- Job: stop a drone's folding arm at the end of its swing, and tie two frame plates together at that point.
- The plates are 4 mm thick and 56 mm apart. Each has a 5.5 mm hole on the post's axis, for an M5 × 10 screw from outside.
- The arm ends in a round, level collar, 53 mm across, midway between the plates. Its flank meets the post 33 mm from the arm's pivot. The post's axis can be moved to suit its thickness.
- Load: someone leans on the folded arm with 100 N, 526 mm from the pivot.
- Outdoors, with alkaline spray.
- 12,000 a year.

The lever is what matters: 100 N × 526 / 33 puts 1.6 kN on the middle of the post. Taken as a beam that is free at both ends, it sees 1.6 kN × 56 / 4 = 22 N m.

A 14 mm bar of 6061-T6 then carries 83 MPa. A 10 mm bar would carry about 230 MPa, too near its yield. A round post also needs no aligning when it is screwed in, and the collar meets the same surface however it is turned.

It is turned from bar to 56 mm, with 0.5 mm chamfers, and anodised. Each end has an M5 thread in a hole 14 mm deep. The screws reach 6 mm into it, and the middle, where the arm strikes, stays solid.

Anodising alone does not withstand alkaline spray, which eats the film and then the aluminium. The post must be rinsed with water after each day's spraying. The bar has some metal to spare: with 0.5 mm lost all round, it would carry about 100 MPa.

CAD program (CadQuery, mm):

```python
"""Deck post."""

import cadquery as cq

DECK_GAP = 56
POST_D = 14


def turned(points):
    """A solid of revolution about z from (radius, z) points."""
    return cq.Workplane("XZ").polyline(points).close().revolve(360, (0, 0), (0, 1))


def drilled(d, z0, z1):
    """A blind hole that ends in the drill's point."""
    return turned([(0, z0), (d / 2, z0), (d / 2, z1), (0, z1 + 0.3 * d * (1 if z1 > z0 else -1))])


r, h = POST_D / 2, DECK_GAP
result = (
    turned([(0, 0), (r - 0.5, 0), (r, 0.5), (r, h - 0.5), (r - 0.5, h), (0, h)])
    .cut(drilled(5, 0, 14))
    .cut(drilled(5, h, h - 14))
)
```
